Pouch cells in a drone's battery grow thicker with age. This piece fills the space above them, steadies the stack and still lets it grow.

- Below: the top cell, flat, 74 x 106 mm. The middle of its face is the datum.
- Above: the battery housing's flat ceiling, 8.8 mm away in a new pack.
- The stack may swell by 5 mm over its life, leaving 3.8 mm.
- The cells weigh 0.58 kg. They are also taped to each other and to the floor, so this piece only has to keep them from lifting and rattling.
- It must not dent the cells or push hard on the thin ceiling when they have swollen.
- It stays in place while the housing is closed over it.
- Sealed in the pack, -20 to +45 °C outside.
- 12,000 a year.

The space shrinks from 8.8 to 3.8 mm, so the pad must touch at the start and then give by 5 mm more. Foam does this; solid rubber would load the ceiling.

I make it 9.4 mm thick. A new pack squeezes it by 0.6 mm, enough to stop rattle. Fully swollen cells squeeze it by 60%.

The force grows with area. A pad of 30 x 70 mm covers about 27% of the cell, so it presses with about a quarter of the force of a full-size sheet and weighs less. It sits in the middle, where a pouch swells most.

It is cut from adhesive foam on a steel-rule die and stuck to the top cell. The corners have a 2 mm radius, so that no sharp point presses into the pouch.

The part in build123d (millimetres):

```python
"""Cell pad."""

import math
from build123d import *

CELL_PAD = (30, 70, 9.4)
BOARD_CORNER = 2


def oblong(x0, x1, y0, y1):
    return [(x0, y0), (x1, y0), (x1, y1), (x0, y1)]


def shrunk(points, by):
    """An outline with every side moved inward."""
    corners = [Vector(p) for p in points]
    turn = math.copysign(1, sum(a.cross(b).Z for a, b in zip(corners, corners[1:] + corners[:1])))
    moved = []
    for before, corner, after in zip(corners[-1:] + corners[:-1], corners, corners[1:] + corners[:1]):
        m, n = (Vector(0, 0, turn).cross(side).normalized() for side in (corner - before, after - corner))
        moved.append(corner + (m + n) * (by / (1 + m.dot(n))))
    return [(p.X, p.Y) for p in moved]


def outline(points, plane=Plane.XY, radius=0):
    with BuildSketch(plane) as sketch:
        Polygon(*points, align=None)
        if radius:
            fillet(sketch.vertices(), radius)
    return sketch.sketch


def pad(points, start, end, draft=0, radius=0, plane=Plane.XY, mode=Mode.ADD):
    """An outline extruded from one level of a plane to another; with draft it narrows on the way."""
    if not draft:
        return extrude(outline(points, plane.offset(start), radius), end - start, dir=plane.z_dir, mode=mode)
    lean = abs(end - start) * math.tan(math.radians(draft))
    return loft([outline(points, plane.offset(start), radius), outline(shrunk(points, lean), plane.offset(end), radius and max(radius - lean, 0.3))], ruled=True, mode=mode)


def soft_pad(width, length, thickness):
    with BuildPart() as cushion:
        pad(oblong(-width / 2, width / 2, -length / 2, length / 2), 0, thickness, radius=BOARD_CORNER)
    return cushion.part


result = soft_pad(*CELL_PAD)
```
